A drone's arms plug into its body by hand, and this part is the arm's end. Measure from the socket's front face, outward positive. The socket is bored 48.1 mm to -4.7 mm and 42 mm to -39.5 mm, with 3.1 mm keyways to radius 22.4: one at 0° and one at 90° or -120°, by the rotor's direction. A threaded collar, 55.4 mm inside next to its lip, pulls inward with that lip at +3 mm, bored 49.2 mm. Its M55 x 1.5 thread, 53.4 mm at the crests, must slide over this part from the tube's side. From +3 mm outward sits a carbon tube, 45.5 mm inside and narrowing by 0.031 mm per mm. A 38 mm connector insert, 14 mm long, must end at -31 mm, with its leads passing on into the tube. The motor, at +480 mm, pushes with up to 103 N across the arm. The joint must keep out drizzle and survive daily use; 300 are needed a year, half for each direction.

Everything here is round, so it is turned, from 6061-T6 tube. Anodising hardens the sliding faces and keeps the carbon off the bare metal.

A 53 mm flange, 3 mm thick, fills the gap between the socket's face and the collar's lip, so the collar clamps metal to metal. The nose is 41.94 mm, 0.06 mm under its bore, and a 48 mm land guides the arm close to the face. A groove in the land, 45.7 mm at its floor, holds a 1.5 mm O-ring and squeezes it by a fifth.

The shank follows the tube's taper for 60 mm, with 0.15 mm of glue all round. The weakest section is the nose just behind the land: 103 N x 485 mm over 2,360 mm³ gives 21 MPa at most.

The key pin goes in at -27 mm. Holes for the coding pin are drilled at both 90° and -120°, so one part serves both directions of rotation. A threaded hole near the shank's end takes a locking screw.

CAD program (build123d, mm):

```python
"""Arm spigot. It has the coding pin's hole for either hand. z runs outward from the middle of the collar; the socket's front face is at z = 1."""

import math
from build123d import *

SPAN = 1550  # between opposite propeller hubs
DIHEDRAL = 6
COLLAR_R = 303
PIN_HOLE = 3.1  # for a 3 mm pin or screw that sets an angle
GLUE_GAP = 0.3
COLLAR_L = 14
COLLAR_LIP = 3
JOINT_FACE = 1
SOCKET_BORE = 42
NOSE_PLAY = 0.06
LAND_D = 48
LAND_END = -3.5
GROOVE_D = 45.7
GROOVE_W = 2
GROOVE_Z = -1.5
KEY_Z = -26
CODE_Z, CODE_ANGLES = -14, {1: 90, -1: -120}  # a second pin, by the rotor's hand, stops an arm 12 short in a socket of the other hand
FLANGE_D, NOSE_END, SPIGOT_END, SPIGOT_BORE = 53, -30, 64, 38
SPIGOT_PIN_Z = 57
TUBE_START = COLLAR_L / 2 - COLLAR_LIP
TUBE_D = (48.5, 34.5)
TUBE_WALL = 1.5
POD_H = 48
POD_TUBE_END = -28
MOTOR_H = 31
HUB_H = 10
HUB_Z = POD_H / 2 + MOTOR_H + HUB_H / 2
MOTOR_X = round((SPAN / 2 - COLLAR_R + HUB_Z * math.sin(math.radians(DIHEDRAL))) / math.cos(math.radians(DIHEDRAL)))
TUBE_L = MOTOR_X + POD_TUBE_END - TUBE_START
HANGING = (Align.CENTER, Align.CENTER, Align.MAX)
AXIAL = Rot(0, 90, 0)  # turns a hole's axis from along the arm to radial


def half_section(points):
    """The half section of a round piece, from (radius, z) points."""
    with BuildSketch(Plane.XZ, mode=Mode.PRIVATE) as section:
        Polygon(*points, align=None)
    return section.sketch


def bore(places, d, depth, back=0.0):
    """A hole at each place, along its -z, begun `back` above it."""
    with BuildPart(mode=Mode.PRIVATE) as holes:
        with Locations(*[place * Pos(0, 0, back) for place in places]):
            Cylinder(d / 2, depth + back, align=HANGING)
    return holes.part


def plain_tube(d, wall, length):
    with BuildPart(mode=Mode.PRIVATE) as tube:
        with BuildSketch():
            Circle(d / 2)
            Circle(d / 2 - wall, mode=Mode.SUBTRACT)
        extrude(amount=length)
    return tube.part


def tube_d(z):
    """The arm tube's outside diameter at z from the middle of the collar."""
    return TUBE_D[0] + (TUBE_D[1] - TUBE_D[0]) * (z - TUBE_START) / TUBE_L


NOSE_R = (SOCKET_BORE - NOSE_PLAY) / 2


def shank_r(z):
    return (tube_d(z) - GLUE_GAP) / 2 - TUBE_WALL


SPIGOT_OUTSIDE = [(NOSE_R - 0.5, NOSE_END), (NOSE_R, NOSE_END + 0.5), (NOSE_R, LAND_END), (LAND_D / 2 - 0.3, LAND_END), (LAND_D / 2, LAND_END + 0.3), (LAND_D / 2, JOINT_FACE),
                  (FLANGE_D / 2, JOINT_FACE), (FLANGE_D / 2, TUBE_START), (shank_r(TUBE_START), TUBE_START), (shank_r(SPIGOT_END - 0.6), SPIGOT_END - 0.6), (shank_r(SPIGOT_END) - 0.6, SPIGOT_END)]
SPIGOT_INSIDE = [(SPIGOT_BORE / 2 + 1, SPIGOT_END), (SPIGOT_BORE / 2, SPIGOT_END - 1), (SPIGOT_BORE / 2, NOSE_END + 0.3), (SPIGOT_BORE / 2 + 0.3, NOSE_END)]
SPIGOT_KEY = Pos(NOSE_R, 0, KEY_Z) * AXIAL
SPIGOT_CODES = {hand: Rot(0, 0, angle) * Pos(NOSE_R, 0, CODE_Z) * AXIAL for hand, angle in CODE_ANGLES.items()}
SPIGOT_PIN = Pos(shank_r(SPIGOT_PIN_Z), 0, SPIGOT_PIN_Z) * AXIAL

with BuildPart() as spigot:
    revolve(half_section(SPIGOT_OUTSIDE + SPIGOT_INSIDE), Axis.Z)
    with Locations((0, 0, GROOVE_Z - GROOVE_W / 2)):
        add(plain_tube(FLANGE_D, (FLANGE_D - GROOVE_D) / 2, GROOVE_W), mode=Mode.SUBTRACT)
    add(bore([SPIGOT_KEY, *SPIGOT_CODES.values()], PIN_HOLE, 6, back=1), mode=Mode.SUBTRACT)
    add(bore([SPIGOT_PIN], 3, 8, back=1), mode=Mode.SUBTRACT)

result = spigot.part
```
